This is the body-side half of a boxing toy's upper arm, 400,000 a year, one pattern for left and right. Measure from the shoulder axis and the arm's centre plane. A tapered hexagon shaft, 4.75 mm across flats, drives the arm at the shoulder. The shoulder pad's flat face, 20.8 mm across, lies 9.4 mm inboard. From it two 4 mm stop pins stand opposite each other at 6.5 mm radius, one of them reaching to 1.2 mm from the centre plane. The arm swings 30 degrees each way from where they lie square to it, and must stop just beyond. The elbow is 30 mm down: a forearm tongue 9 mm wide turns on the outer half's 5.2 mm pivot, which ends 5.3 mm inboard and takes a 2.2 mm screw. The tongue has arc slots for 3.2 mm stops at 6.2 mm radius. The outer half has a 2 mm peg 17 mm down. A 2 mm thick link runs along the centre plane. A child's 15 N acts 97 mm from the shoulder.

The half is an open tray in ABS, injection moulded and drawn sideways, so the hexagon socket, pivot bore and stop slots all come straight from the tool.

The stops settle the shoulder end. Along the swing, 15 N at 97 mm is 1.46 N m, or 112 N on each of two pins at 6.5 mm radius. The wall there is 2.1 mm thick, so the pressure is 112/(4 x 2.1) = 13 MPa, which ABS bears. The slots are 4.4 mm wide with centre lines 32 degrees each way. With their clearance they stop the arm about 4 degrees past its stroke. The wall left between the slots ties the hub to the shell.

At the elbow the half forms one cheek of a 9.4 mm fork, with a 5.3 mm bore for the pivot and the screw's head sunk in a 5 mm well. Two 3.2 mm pegs stand 1.4 mm into the fork as elbow stops. A rib across the tray ends 1.2 mm from the centre plane and guides the link with 0.2 mm of play.

The model, in FreeCAD:

```python
"""Upper arm inner."""

import math

import FreeCAD as App
import Part
from FreeCAD import Vector

WALL = 1.5
DRAFT = 0.7
CORE_DRAFT = 0.55
PLAY = 0.2
CLEAR_D = 2.5
WELL_D = 5
PEG_D = 2
UPPER_ARM = 30
SHANK_R, BARREL_R, ELBOW_R, ARM_HALF, FORK_HALF, FORK_DEPTH, CHEEK_STEP = (9.9, 9.4), 11.5, 10, 9.2, 4.7, 7.6, 0.6
PIVOT_D = 5.2
KEY_AF = 4.6
KEY_END = 5.3
GUIDE_R = 6.5
LINK_T = 2
SHOULDER_STOP_D = 4
SHOULDER_SWEEP = 32
ELBOW_STOP_D = 3.2
ELBOW_STOP_R = 6.2
CAM_X = 3


def slope(angle):
    return math.tan(math.radians(angle))


def polar(radius, angle, centre=(0, 0)):
    return (centre[0] + radius * math.cos(math.radians(angle)), centre[1] + radius * math.sin(math.radians(angle)))


def bearing(a, b):
    return math.degrees(math.atan2(b[1] - a[1], b[0] - a[0]))


def spot(p, x):
    """The point (y, z) at the height x."""
    return Vector(x, p[0], p[1])


def line(a, b):
    return Part.LineSegment(a, b).toShape()


def arc(a, b, c):
    return Part.Arc(a, b, c).toShape()


def polygon(points, x):
    return Part.makePolygon([spot(p, x) for p in points + points[:1]])


def box(y0, y1, z0, z1):
    return [(y0, z0), (y1, z0), (y1, z1), (y0, z1)]


def hexagon(flats):
    return [polar(flats / 2 / math.cos(math.pi / 6), 60 * k) for k in range(6)]


def between(first, second):
    return Part.makeLoft([first, second], True, True)


def block(y0, y1, z0, z1, start, end, draft=0):
    """A box from x = start to x = end, narrowing by the draft."""
    by = abs(end - start) * slope(draft)
    return between(polygon(box(y0, y1, z0, z1), start), polygon(box(y0 + by, y1 - by, z0 + by, z1 - by), end))


def belt(circles, x, inset=0):
    """The outline that a belt takes round circles (y, z, r) listed anticlockwise."""
    rings = [((y, z), r - inset) for y, z, r in circles]
    pairs = list(zip(rings, rings[1:] + rings[:1]))
    leave = [bearing(a, b) - math.degrees(math.acos((ra - rb) / math.dist(a, b))) for (a, ra), (b, rb) in pairs]
    edges = []
    for k, ((a, ra), (b, rb)) in enumerate(pairs):
        wrap = (leave[k] - leave[k - 1]) % 360
        edges.append(arc(*(spot(polar(ra, leave[k] - wrap * part, a), x) for part in (1, 0.5, 0))))
        edges.append(line(spot(polar(ra, leave[k], a), x), spot(polar(rb, leave[k], b), x)))
    return Part.Wire(edges)


def plate(circles, start, end, draft=0, inset=0):
    """A round-cornered prism, narrowing by the draft."""
    return between(belt(circles, start, inset), belt(circles, end, inset + abs(end - start) * slope(draft)))


def post(at, start, end, d, draft=0):
    """A round post or hole along x, d across at start and narrowing by the draft."""
    base, way = spot(at, start), Vector(1 if end > start else -1, 0, 0)
    length = abs(end - start)
    if draft:
        return Part.makeCone(d / 2, d / 2 - length * slope(draft), length, base, way)
    return Part.makeCylinder(d / 2, length, base, way)


def turned(profile, at=(0, 0), seam=0):
    """A body of revolution about x. Profile corners are (radius, height); a pair of them is an arc through the first to the second."""
    def corner(p):
        return spot(polar(p[0], seam, at), p[1])

    edges, last = [], profile[0]
    for step in profile[1:] + profile[:1]:
        if isinstance(step[0], tuple):
            edges.append(arc(corner(last), corner(step[0]), corner(step[1])))
            last = step[1]
        else:
            edges.append(line(corner(last), corner(step)))
            last = step
    return Part.Face(Part.Wire(edges)).revolve(spot(at, 0), Vector(1, 0, 0), 360)


ELBOW, ARM_PEG = (0, -UPPER_ARM), (0, -17)
SHANK = [(0, 0, SHANK_R[0]), (*ELBOW, SHANK_R[1])]
# centre, radius and seam, which lies inside the shank
BARRELS = [((0, 0), BARREL_R, -90), (ELBOW, ELBOW_R, 90)]
LINK_ROOM = LINK_T / 2 + PLAY


def upper_arm_skin(inset=0):
    start, side = (1 if inset else 0), ARM_HALF - CHEEK_STEP - inset
    face, edge = side if inset else ARM_HALF, 1.6 - inset * 0.6
    skin = plate(SHANK, start, -side, 1.5, inset)
    rim = [e for e in skin.Edges if e.CenterOfMass.x < -side + 0.01]
    skin = skin.makeFillet(2.4 - inset, rim)
    for at, radius, seam in BARRELS:
        r = radius - inset
        corner = ((r - 0.1 - 0.3 * edge, -(face - 0.3 * edge)), (r - 0.1 - edge, -face))
        barrel = turned([(0, start), (r, start), (r - 0.1, -(face - edge)), corner, (0, -face)], at, seam)
        skin = skin.fuse(barrel).removeSplitter()
    return skin


def fork():
    return block(-14, 14, -45, ELBOW[1] + FORK_DEPTH, -FORK_HALF, 1, -DRAFT)


def arm_socket():
    flats, start = KEY_AF + 0.22, -10
    narrowed = flats - 2 * (KEY_END - start) * slope(CORE_DRAFT)
    return between(polygon(hexagon(flats), start), polygon(hexagon(narrowed), KEY_END))


def stop_slots(radius, stop_d, middle, sweep, start, end):
    """Two opposite arcs for the stops of a joint."""
    r = stop_d / 2 + PLAY
    slots = []
    for turn in (middle, middle + 180):
        a, b = turn - sweep, turn + sweep
        outer = [spot(polar(radius + r, angle), start) for angle in (a, turn, b)]
        inner = [spot(polar(radius - r, angle), start) for angle in (b, turn, a)]
        tip_a = spot(polar(r, a - 90, polar(radius, a)), start)
        tip_b = spot(polar(r, b + 90, polar(radius, b)), start)
        outline = Part.Wire([arc(*outer), arc(outer[2], tip_b, inner[0]), arc(*inner), arc(inner[2], tip_a, outer[0])])
        slots.append(Part.Face(outline).extrude(Vector(end - start, 0, 0)))
    return slots


def upper_arm_half():
    """What both halves share: the tray, its cheek of the fork with the elbow's stops, the keyed hub and the rib that guides the link."""
    tray = upper_arm_skin().cut(upper_arm_skin(WALL)).removeSplitter()
    tray = tray.cut(fork()).removeSplitter()
    tray = tray.fuse([post((0, 0), -LINK_ROOM, -8, 7.4, -CORE_DRAFT), post(ELBOW, -FORK_HALF, -8, 8, -DRAFT)]).removeSplitter()
    room = upper_arm_skin(WALL / 2)
    rib = block(-12, 12, -13.5, -12.5, -LINK_ROOM, -9, -DRAFT)
    tray = tray.fuse(room.common(rib).Solids).removeSplitter()
    stops = [(0, ELBOW[1] + way * ELBOW_STOP_R) for way in (1, -1)]
    bar = plate([(*p, ELBOW_STOP_D / 2 + 0.05) for p in (stops[0], (0, ELBOW[1] - ELBOW_R))], -FORK_HALF, -8, -DRAFT)
    pins = [post(p, -FORK_HALF, -(CAM_X + 0.3), ELBOW_STOP_D) for p in stops]
    tray = tray.fuse(room.common(bar).Solids + pins).removeSplitter()
    tray = tray.fuse(post(ARM_PEG, 0, -8, 4.2, -DRAFT)).removeSplitter()
    return tray.cut(arm_socket()).removeSplitter()


ELBOW_SEAT = -ARM_HALF + 2


def make_upper_arm_inner():
    arm = upper_arm_half()
    arm = arm.cut(stop_slots(GUIDE_R, SHOULDER_STOP_D, 0, SHOULDER_SWEEP, -6, -10)).removeSplitter()
    return arm.cut([
        post(ELBOW, ELBOW_SEAT, -10, WELL_D),
        post(ELBOW, 0, -10, CLEAR_D),
        post(ELBOW, 0, -FORK_HALF - 0.6, PIVOT_D + 0.1),
        post(ARM_PEG, 0, -6.5, PEG_D + PLAY, CORE_DRAFT),
    ]).removeSplitter()


result = make_upper_arm_inner()
Part.show(result)
```
